The rear shell of a toy robot's left shin links knee and foot; 100,000 are needed yearly. In mm from the top centre of its seam: the front shell has a 21 x 43.3 outline with 1.2 corners, a 1.6 pilot for a 2 x 6 screw 23.7 down, and 2.0 holes 8.2 to each side, 5 and 23.7 down. Above, the thigh is hollow 8.1 each side of centre, and its 2.0 steel pin crosses 10.5 back and 3.5 up; the knee folds 92 degrees backward and carries 7 mN m, to be held three times over. A foot's T-rail slides in from behind, 2.1 outward of centre, 9 long, with a 4.4 stem, a head 8 wide from 1.3 to 3.3 above the underside, and a 0.45 notch 3.4 behind the seam; it should let go at 5 to 20 N. The other leg's 4.0 peg enters the inner side on the seam, 30.8 down.

The rail's latch sets the depth. A tongue from the back wall must reach the notch 3.4 behind the seam; with the shell 14 deep it is 9.4 long. At 6 wide and 1.5 thick it bends 0.45 at a strain of 1.5 x 1.5 x 0.45/9.4² = 1.1%, safe for ABS, and lets go at about 9 N. A rib on each side guides the rail's head and stiffens the slot's lips.

Two lugs, 4.8 to 7.8 from the centre, reach up into the thigh. A bore in each has ribs 2.4 long that pinch the pin by 0.04, together about 60 mN m. Their front is a straight ramp down to the seam, so the mould's parting can climb it.

It is injection moulded with 1.2 walls, and side cores form the lugs' bores. The screw's head sinks in a well, four pins locate the front shell, and half of a ribbed hole grips the other leg's peg.

The part in FreeCAD (millimetres):

```python
"""Shin back left."""

import math
import FreeCAD as App
import Part
from FreeCAD import Vector

LEFT, RIGHT = -1, 1
WALL = 1.2
DRAFT, FINE_DRAFT = 1, 0.6
PLAY = 0.2  # running fits
LEAD_IN = 0.4
SCREW_D = 2
WELL_D, WELL_OUTSIDE, WELL_FLOOR = 4.6, 6.6, 1.6
DOWEL_D = 1.8
DOWEL_L = 2
DOWEL_POST_D = 2.8
BORE_PLAY, RIB_W, BORE_LEAD_IN = 0.15, 0.8, 0.3
PIN_GRIP, JOURNAL_GRIP = 0.04, 0.08  # across the ribs, on a steel pin and on a moulded journal
KNEE_RIBS = 2.4
PIN_D = 2
RAIL_STEM_W, RAIL_HEAD_W, RAIL_HEAD_T, RAIL_PLAY = 4.4, 8, 2, 0.1
CATCH_W, CATCH_T, CATCH_Y, CATCH_DEPTH, CATCH_CREST = 6, 1.5, 3.4, 0.45, 0.6
HIP_Y = -4
LEG_X = 15.5
LEG_W = 21
PEG_D = 4
KNEE_Y, KNEE_R = 11.5, 3.5
SHIN_Y = -3
SHIN_H = 43.3
SHIN_R = 1.2
SHIN_BACK = 14
SHIN_PEG_Z = -30.8
SHIN_SCREW, SHIN_DOWELS = (0, -23.7), [(-8.2, -5), (8.2, -5), (-8.2, -23.7), (8.2, -23.7)]
KNEE_LUG_IN, KNEE_LUG_OUT, KNEE_LUG_R, KNEE_RAMP_Z = 4.8, 7.8, 3.1, 1.1
FOOT_X = 17.6
KNEE_ON_SHIN = (HIP_Y + KNEE_Y - SHIN_Y, KNEE_R)
RAIL_X = FOOT_X - LEG_X


def tan(degrees):
    return math.tan(math.radians(degrees))


def rounded_rect(x0, x1, z0, z1, r, y):
    """A wire with rounded corners, square to the Y axis."""
    c = r * (1 - math.sqrt(0.5))

    def line(a, b):
        return Part.LineSegment(Vector(a[0], y, a[1]), Vector(b[0], y, b[1])).toShape()

    def arc(a, b, c):
        return Part.Arc(*[Vector(u, y, v) for u, v in (a, b, c)]).toShape()

    return Part.Wire([
        line((x0 + r, z0), (x1 - r, z0)),
        arc((x1 - r, z0), (x1 - c, z0 + c), (x1, z0 + r)),
        line((x1, z0 + r), (x1, z1 - r)),
        arc((x1, z1 - r), (x1 - c, z1 - c), (x1 - r, z1)),
        line((x1 - r, z1), (x0 + r, z1)),
        arc((x0 + r, z1), (x0 + c, z1 - c), (x0, z1 - r)),
        line((x0, z1 - r), (x0, z0 + r)),
        arc((x0, z0 + r), (x0 + c, z0 + c), (x0 + r, z0)),
    ])


def drafted_block(x0, x1, z0, z1, r, depth, edge):
    """A drafted block on the seam with rounded corners; its far edge is rounded too."""
    inset = depth * tan(DRAFT)
    block = Part.makeLoft([
        rounded_rect(x0, x1, z0, z1, r, 0),
        rounded_rect(x0 + inset, x1 - inset, z0 + inset, z1 - inset, r - inset, depth),
    ], True, True)
    far = [e for e in block.Edges if all(abs(v.Y - depth) < 1e-5 for v in e.Vertexes)]
    return block.makeFillet(edge, far)


def drafted_box(x0, x1, z0, z1, start, end):
    """A box along Y whose sides are drafted from start to end."""
    x0, x1 = sorted((x0, x1))
    inset = abs(end - start) * tan(FINE_DRAFT)
    low = (x0, x1, z0, z1)
    high = (x0 + inset, x1 - inset, z0 + inset, z1 - inset)
    if end < start:
        low, high = high, low
    return Part.makeWedge(low[0], min(start, end), low[2], high[2], high[0],
                          low[1], max(start, end), low[3], high[3], high[1])


def drafted_disc(d, centre, start, end):
    """A round post along Y, drafted from start to end."""
    x, z = centre
    length = abs(end - start)
    return Part.makeCone(d / 2, d / 2 - length * tan(FINE_DRAFT), length,
                         Vector(x, start, z), Vector(0, math.copysign(1, end - start), 0))


def tray(plan, depth, edge):
    """A half shell that stands on the seam; plan is (x0, x1, z0, z1, corner radius)."""
    x0, x1, z0, z1, r = plan
    outer = drafted_block(x0, x1, z0, z1, r, depth, edge)
    inner = drafted_block(x0 + WALL, x1 - WALL, z0 + WALL, z1 - WALL, max(r - WALL, 0.8), depth - WALL, 0.4)
    return outer.cut(inner)


def screw_well(shape, centre, floor):
    """Counterbored tube that takes the screw's head."""
    x, z = centre
    shape = shape.fuse(drafted_disc(WELL_OUTSIDE, centre, floor + 0.2, 0))
    shape = shape.cut(drafted_disc(WELL_D, centre, floor + 2, WELL_FLOOR))
    return shape.cut(Part.makeCylinder((SCREW_D + 0.3) / 2, WELL_FLOOR, Vector(x, 0, z), Vector(0, 1, 0)))


def dowels(centres, floor):
    """Locating pins on posts."""
    solids = []
    for x, z in centres:
        solids.append(drafted_disc(DOWEL_POST_D, (x, z), floor + 0.2, 0))
        pin = Part.makeCylinder(DOWEL_D / 2, DOWEL_L, Vector(x, 0, z), Vector(0, -1, 0))
        tip = [e for e in pin.Edges if abs(e.CenterOfMass.y + DOWEL_L) < 1e-5]
        solids.append(pin.makeFillet(LEAD_IN, tip))
    return solids


def friction_ribs(d, grip, at, start, end):
    """Two opposite ribs that pinch a pin or journal of diameter d."""
    y, z = at
    x, length = min(start, end), abs(end - start)
    bar = Part.makeBox(length, d + 2 * PLAY, RIB_W, Vector(x, y - d / 2 - PLAY, z - RIB_W / 2))
    return bar.cut(Part.makeCylinder((d - grip) / 2, length, Vector(x, y, z), Vector(1, 0, 0)))


def ribbed_bore(d, grip, at, mouth, end, ribs):
    """A running bore along X from its lead-in at mouth to end, with friction ribs on its last stretch."""
    way, r = math.copysign(1, end - mouth), (d + BORE_PLAY) / 2
    axis = Vector(way, 0, 0)
    lead_in = Part.makeCone(r + BORE_LEAD_IN, r, BORE_LEAD_IN, Vector(mouth, *at), axis)
    bore = Part.makeCylinder(r, abs(end - mouth) - BORE_LEAD_IN, Vector(mouth + way * BORE_LEAD_IN, *at), axis)
    # turned so that the surfaces' own seam lines stay clear of the parting plane
    bore = lead_in.fuse(bore).rotated(Vector(mouth, *at), Vector(1, 0, 0), 45)
    return bore.cut(friction_ribs(d, grip, at, end - way * ribs, end))


SHIN_PLAN = (-LEG_W / 2, LEG_W / 2, -SHIN_H, 0, SHIN_R)


def shin_peg_hole():
    """The left shin's shells pinch the right one's peg between two ribs, which holds the two legs together."""
    return ribbed_bore(PEG_D, JOURNAL_GRIP, (0, SHIN_PEG_Z), LEG_W / 2, LEG_W / 2 - 2 * WALL, 2 * WALL - 0.5)


def knee_ramp():
    """The straight flank of the knee lugs, from the seam to where it meets their round end."""
    y, z = KNEE_ON_SHIN
    angle = math.atan2(z - KNEE_RAMP_Z, y) + math.asin(KNEE_LUG_R / math.hypot(y, z - KNEE_RAMP_Z))
    return (0, KNEE_RAMP_Z), (y - KNEE_LUG_R * math.sin(angle), z + KNEE_LUG_R * math.cos(angle))


def knee_bore(way):
    return ribbed_bore(PIN_D, PIN_GRIP, KNEE_ON_SHIN, way * KNEE_LUG_OUT, way * KNEE_LUG_IN, KNEE_RIBS)


def on_shin_bottom(shape):
    """Places a shape in the frame of a foot's rail: on the seam, along the drafted bottom wall."""
    frame = App.Placement(Vector(0, 0, -SHIN_H), App.Rotation(Vector(1, 0, 0), DRAFT))
    return shape.transformed(frame.toMatrix())


RAIL_HEAD_Z = WALL + RAIL_PLAY
RAIL_TOP = RAIL_HEAD_Z + RAIL_HEAD_T
CATCH_Z = RAIL_TOP + RAIL_PLAY


def catch_nose(start, end):
    """The tongue's nose."""
    crest, low = CATCH_CREST / 2, RAIL_TOP - CATCH_DEPTH
    rise = CATCH_DEPTH + 0.4
    corners = [(CATCH_Y + crest, low), (CATCH_Y + crest + rise, low + rise),
               (CATCH_Y - crest - rise, low + rise), (CATCH_Y - crest, low)]
    profile = Part.makePolygon([Vector(start, *corner) for corner in corners + corners[:1]])
    return Part.Face(profile).extrude(Vector(end - start, 0, 0))


def rail_way(side):
    """The drafted way for the rail, through the shin's back wall and bottom."""
    x, wider = side * RAIL_X, RAIL_PLAY + SHIN_BACK * tan(FINE_DRAFT)
    stem, head = RAIL_STEM_W / 2 + wider, RAIL_HEAD_W / 2 + wider
    bottom, top = WALL - 0.05, CATCH_Z + 0.1
    return [on_shin_bottom(drafted_box(x - stem, x + stem, -1, RAIL_HEAD_Z + 1, SHIN_BACK + 0.2, -0.2)),
            on_shin_bottom(Part.makeBox(2 * head, WALL + 0.5, top - bottom,
                                        Vector(x - head, SHIN_BACK - WALL - 0.3, bottom)))]


def rail_socket(side):
    """Two ribs that stiffen the slot's lips and guide the rail's head, and the tongue above it."""
    x, floor, tip = side * RAIL_X, SHIN_BACK - WALL + 0.2, CATCH_Y - 1.6
    solids = []
    for way in (LEFT, RIGHT):
        guide = x + way * (RAIL_HEAD_W / 2 + RAIL_PLAY + 0.15)
        solids.append(drafted_box(guide, guide + way * 1.5, WALL - 0.4, CATCH_Z + WALL, floor, 0.1))
    tongue = drafted_box(x - CATCH_W / 2, x + CATCH_W / 2, CATCH_Z + 0.1, CATCH_Z + 0.1 + CATCH_T, floor, tip)
    solids.append(tongue.fuse(catch_nose(x + 0.2 - CATCH_W / 2, x - 0.2 + CATCH_W / 2)))
    return [on_shin_bottom(solid) for solid in solids]


side = LEFT

floor, half, (y, z) = SHIN_BACK - WALL, LEG_W / 2, KNEE_ON_SHIN
foot, crest = knee_ramp()
corners = [crest, foot, (0, -0.7), (y + KNEE_LUG_R, -0.7), (y + KNEE_LUG_R, z)]
points = [Vector(-half, *corner) for corner in corners]
edges = [Part.LineSegment(a, b).toShape() for a, b in zip(points, points[1:])]
edges.append(Part.Arc(points[-1], Vector(-half, y, z + KNEE_LUG_R), points[0]).toShape())
flank = Part.Face(Part.Wire(edges)).extrude(Vector(LEG_W, 0, 0))

lugs = []
for way in (LEFT, RIGHT):
    lug = drafted_box(way * KNEE_LUG_IN, way * KNEE_LUG_OUT, -2, 3 * KNEE_R, 0, SHIN_BACK)
    lugs.append(lug.common(flank).cut(knee_bore(way)))

back = tray(SHIN_PLAN, SHIN_BACK, 0.8)
back = back.multiFuse(lugs)
back = back.cut(shin_peg_hole())
for way in rail_way(side):
    back = back.cut(way)
back = back.multiFuse(rail_socket(side))
back = screw_well(back, SHIN_SCREW, floor)
back = back.multiFuse(dowels(SHIN_DOWELS, floor))

result = back.removeSplitter()
Part.show(result)
```
